A robot's lidar looks out through a long slot in the front cover. This part lines the space behind the slot, so that nobody sees or reaches into the machine, and leaves the beam free.

- Datum: the lidar's axis, at the slot's mid-height. The beam runs 5 mm below it and must sweep at least 180°.
- Lidar: 50 mm across, standing up from below to 10 mm above the datum.
- Cover window: 417 wide, 24 high in the middle, 17 at the ends.
- Bonding face behind the window: 42 mm ahead of the datum, crowned at radius 642, running into corners of radius 137 centred 82 to each side and 102 behind.
- The cover, with this part bonded in, slides off forward past the lidar.
- A camera's top lies 21 mm below the datum.
- 200 a year.

The shape is a channel 96 deep, open in front and closed behind. At 200 a year it is vacuum formed in ABS over a blade and trimmed on a router; ABS also bonds well to a cover of the same plastic.

The walls are 3 mm. With 100 mm of free sheet on each side of the blade, 226 mm stretches to about 400, so the sheet starts at 6 mm. Roof and floor open by 2.5° each, so that the part leaves the blade, and the closed end is a half round of radius 9. The mouth is 25.6 high in the middle, just outside the 24 mm window. With its walls it reaches about 16 below the datum, clear of the camera.

The front edge follows the bonding face round both corners, which keeps the sides open to the beam. A notch 52 wide leaves 1 mm round the lidar. It runs out through the back wall, so the cover can be drawn off forward without moving the lidar.

The notch goes through roof and floor alike, and behind the lidar it leaves a hole 52 wide and 32 long, open to view and to fingers past the lidar's sides. This part can't close it, since the lidar passes there when the cover comes off. So the frame's designer is asked for a black block that fills the notch behind the lidar: 50 wide, from 13 below the datum to 13 above, hollowed to radius 26 round the lidar's axis and ending 57 behind it, on two legs that stand either side of the lidar's plug. The notch leaves it 1 mm at each side, and the cover slides off past both. The block begins 7 behind the axis, so the beam keeps its 180°. The gaps that stay round lidar and block are too narrow for a finger. Until the frame has this block, the part does not close off the machine, so the block must be added before the part is made.

CAD program (CadQuery, mm):

```python
"""Slot liner. The lidar's slot is too deep to form in the cover, so it is a channel of its own behind it.

The origin lies 234 behind the lidar's axis, at the slot's mid-height; -y is forward and z is up."""

import math
import cadquery as cq

WIDTH = 489
DEPTH = 588
CROWN, CORNER, SIDE_DRAFT = 660, 155, 3  # the plan: radii of the ends and corners; the sides taper from y = 0
WALL = 3
GLUE = 0.15
OVERRUN = 12
COVER_Z = 47
COVER_INSET = 6
COVER_LEAN = 0.6
SLOT_Z = 150
SLOT_R = 9
SLOT_BACK = -180
SLOT_DRAFT = 2.5
SLOT_SUNK = 8
LIDAR_Y = -234
LIDAR_D = 50
RIGHT = (1, 0, 0)


def sin(degrees):
    return math.sin(math.radians(degrees))


def cos(degrees):
    return math.cos(math.radians(degrees))


def tan(degrees):
    return math.tan(math.radians(degrees))


def plan_sizes(inset):
    return WIDTH / 2 * cos(SIDE_DRAFT) - inset, DEPTH / 2 - inset, CROWN - inset, CORNER - inset


def corner_of(side, front, crown, corner):
    """The centre of the front right corner's arc, and the angle at which that arc leaves the crown."""
    angle = math.degrees(math.asin((side - corner + (crown - front) * sin(SIDE_DRAFT)) / (crown - corner))) - SIDE_DRAFT
    return (crown - corner) * sin(angle), crown - front - (crown - corner) * cos(angle), angle


def plan(plane, inset, reach):
    """The front half of the robot's outline from above, drawn in by inset and run on to y = reach."""
    side, front, crown, corner = plan_sizes(inset)
    x, y, angle = corner_of(side, front, crown, corner)
    a, mid, b = [
        (x + corner * sin(t), y - corner * cos(t)) for t in (angle, (angle + 90 - SIDE_DRAFT) / 2, 90 - SIDE_DRAFT)
    ]
    c = (side / cos(SIDE_DRAFT) + reach * tan(SIDE_DRAFT), reach)
    return (
        cq.Workplane(plane)
        .moveTo(-c[0], c[1])
        .lineTo(-b[0], b[1])
        .threePointArc((-mid[0], mid[1]), (-a[0], a[1]))
        .threePointArc((0, -front), a)
        .threePointArc(mid, b)
        .lineTo(*c)
        .close()
    )


def skin_inset(z):
    return COVER_INSET + (z - COVER_Z) * tan(COVER_LEAN)


def slot_body(depth):
    """The room inside the lidar's slot, grown by depth; z = 0 is its middle."""
    r, mouth = SLOT_R + depth, -DEPTH / 2 - OVERRUN
    y, z = SLOT_BACK + depth - r + r * sin(SLOT_DRAFT), r * cos(SLOT_DRAFT)
    wide = z + (y - mouth) * tan(SLOT_DRAFT)
    return (
        cq.Workplane("YZ")
        .moveTo(mouth, -wide)
        .lineTo(y, -z)
        .threePointArc((SLOT_BACK + depth, 0), (y, z))
        .lineTo(mouth, wide)
        .close()
        .extrude(WIDTH / 2, both=True)
    )


SLOT_FLOOR = skin_inset(SLOT_Z) + SLOT_SUNK
SLOT_INSET = SLOT_FLOOR + WALL + GLUE  # the liner is bonded edge-on to the face behind the window
SLOT_TRIM = cq.Plane(origin=(0, 0, 0), xDir=RIGHT, normal=(0, sin(SLOT_DRAFT), cos(SLOT_DRAFT)))  # its edges are square to its roof


def lidar_notch(plane):
    """The lidar's way out as the cover is drawn off. Behind the lidar it stays open until the frame gets the block asked for."""
    return cq.Workplane(plane).center(0, LIDAR_Y + 50).slot2D(100 + LIDAR_D + 2, LIDAR_D + 2, 90)


outer, inner = slot_body(WALL), slot_body(0)
edge = plan(SLOT_TRIM, SLOT_INSET, OVERRUN).extrude(60, both=True)
notch = lidar_notch(SLOT_TRIM).extrude(60, both=True)

result = outer.cut(inner).intersect(edge).cut(notch)
```
